Each of the two pedestals of a balancing machine needs a small plate with its number, so that the operator can match the readings on the screen to the right support. It sits on the front edge of a steel frame, a flat upright strip 40 mm wide, where two M3 threads, 6 mm deep, lie one above the other on the strip's middle line, 152 and 172 mm above the frame's foot. It carries no load, but gets dust and oily hands; 240 plates are needed a year.

Nothing pulls on this plate, so it can be as simple as a flat blank: 1 mm aluminium, laser-cut, painted and printed with its number. It does not rust where the paint is scratched, and 240 a year need no stamping tool.

Two 3.4 mm holes, 20 mm apart, suit the M3 threads. With M3 x 6 screws the 1 mm sheet leaves 5 mm in the thread, which is 6 mm deep, so the screws do not bottom.

The plate is 30 mm high. That puts each hole 5 mm from an end and keeps about 2 mm of sheet beyond a 5.6 mm pan head. Between the two heads 14.4 mm stay free for the number. A blank plate would not tell the operator which support a reading belongs to, so a figure 10 mm high is printed there, 2.2 mm clear of each head: a 1 on 120 of the plates and a 2 on the other 120. The figure is black on the white paint, in two-component ink, which oily hands do not wipe off. At 16 mm wide the plate lies well within the 40 mm edge. The corners are rounded to 2 mm, so that they do not catch a sleeve or a cleaning rag.

The part in FreeCAD (millimetres):

```python
"""Number plate, lying on its back: y points up the frame, and the origin is midway between the two threads, 162 mm above the frame's foot."""

import FreeCAD as App
import Part
from FreeCAD import Vector

UP = Vector(0, 0, 1)
BOTH = (-1, 1)
TAG_W = 16
TAG_H = 30
TAG_T = 1
TAG_SCREW_Z = 10


def rounded_plate(width, height, thickness, radius):
    """A plate centred on the origin, standing on XY, with rounded corners."""
    box = Part.makeBox(width, height, thickness, Vector(-width / 2, -height / 2, 0))
    corners = [e for e in box.Edges if abs(e.tangentAt(e.FirstParameter).z) > 0.99]
    return box.makeFillet(radius, corners)


def holes(d, points, way, depth):
    return [Part.makeCylinder(d / 2, depth, p, way) for p in points]


plate = rounded_plate(TAG_W, TAG_H, TAG_T, 2)
plate = plate.cut(holes(3.4, [Vector(0, j * TAG_SCREW_Z, 0) for j in BOTH], UP, TAG_T))

# Once painted, it gets a black 1 or 2, 10 high, printed on its upper face midway between the holes
result = plate
Part.show(result)
```
